Dust must be kept out of the gap beside a ball-guided rail, but the rail floats on a few newtons, so the wiper may press with no more than about 0.2 N.

Heights start at the fixed face the wiper lies on; y is counted from the rail's middle. The rail's flank is at y 9, is flat to at least 3.3 mm above the face and slides along the wiper by ±0.7 mm. The fixed face starts at y 9.5 and is 30 mm long. A steel strip, 0.3 mm thick, from y 9.9 to 13.9, sits 0.5 mm above the face and is bonded to your part. Its two collars, 1.8 mm across, pass down to the face at y 12.4, 21 mm apart.

Lithium grease, dry dust, 5 to 60 °C, no pressure. Our shop can't mould rubber walls under 0.8 mm. Four go into each unit, 6,000 a year.

So light a touch needs a very thin lip, thinner than the shop can mould. The section is the same along its length, so it is an extruded nitrile profile, cut to 30 mm. Nitrile withstands the grease.

A 0.5 mm bed fills the space under the strip, and a band of the same thickness grips over its inner edge to y 11.2. Two 2.2 mm holes clear the collars.

The lip stands on the band, 0.25 mm across, and leans from y 9.3 toward the rail. Its tip is 2.9 mm above the face and would reach y 8.75, so the rail bends it by 0.25 mm. As a cantilever 1.69 mm long and 0.24 mm thick, with rubber of 5 MPa, it presses with 3EIδ/L³, about 0.03 N. The rest of the rubber stays 0.3 mm off the rail.

A shorter lip with less bend can't be relied on to seal. Even a fine extrusion tolerance is ±0.15 mm at this size, so a tip at y 8.94, 1.8 mm above the face, may stand 0.09 mm clear of the rail, or be bent by 0.21 mm and press with about 0.3 N. The longer lip is bent by 0.1 to 0.4 mm: even if it comes out 0.4 mm across, which is 0.38 mm thick, it presses with less than 0.2 N. At 0.1 mm across it presses with next to nothing, but still touches.

The model, in build123d:

```python
"""Seal lip."""

from build123d import *

RAIL_W = 18
SLIDER_W = 30
SEAL_OUTER = 13.9
STRIP_INNER = 9.9
STRIP_T = 0.3
RUBBER_T = 0.5
BAND_OUTER = 11.2
LIP_ROOT = 9.3
LIP_H = 2.9
LIP_T = 0.25
LIP_PRELOAD = 0.25  # drawn unbent, into the rail; more than the extrusion's ±0.15: a lip presses with 0.03 N, and a guide's pair drags with about 0.03 N
SCREW_PITCH = 21
SCREW_OFFSET = 12.4
BED_HOLE_D = 2.2
SIDES = (-1, 1)


def lip_section():
    """(y, z) corners of the rubber: a bed under the strip, a band over its inner edge, and the lip that leans on the rail."""
    strip_top, band_top, tip = RUBBER_T + STRIP_T, 2 * RUBBER_T + STRIP_T, RAIL_W / 2 - LIP_PRELOAD
    return [(LIP_ROOT, 0), (SEAL_OUTER, 0), (SEAL_OUTER, RUBBER_T), (STRIP_INNER, RUBBER_T), (STRIP_INNER, strip_top), (BAND_OUTER, strip_top),
            (BAND_OUTER, band_top), (LIP_ROOT + LIP_T, band_top), (tip + LIP_T, LIP_H), (tip, LIP_H), (LIP_ROOT, band_top)]


with BuildPart() as lip:
    with BuildSketch(Plane.YZ):
        Polygon(*lip_section(), align=None)
    extrude(amount=SLIDER_W / 2, both=True)
    with Locations(*[(side * SCREW_PITCH / 2, SCREW_OFFSET) for side in SIDES]):
        Hole(BED_HOLE_D / 2)

result = lip.part
```
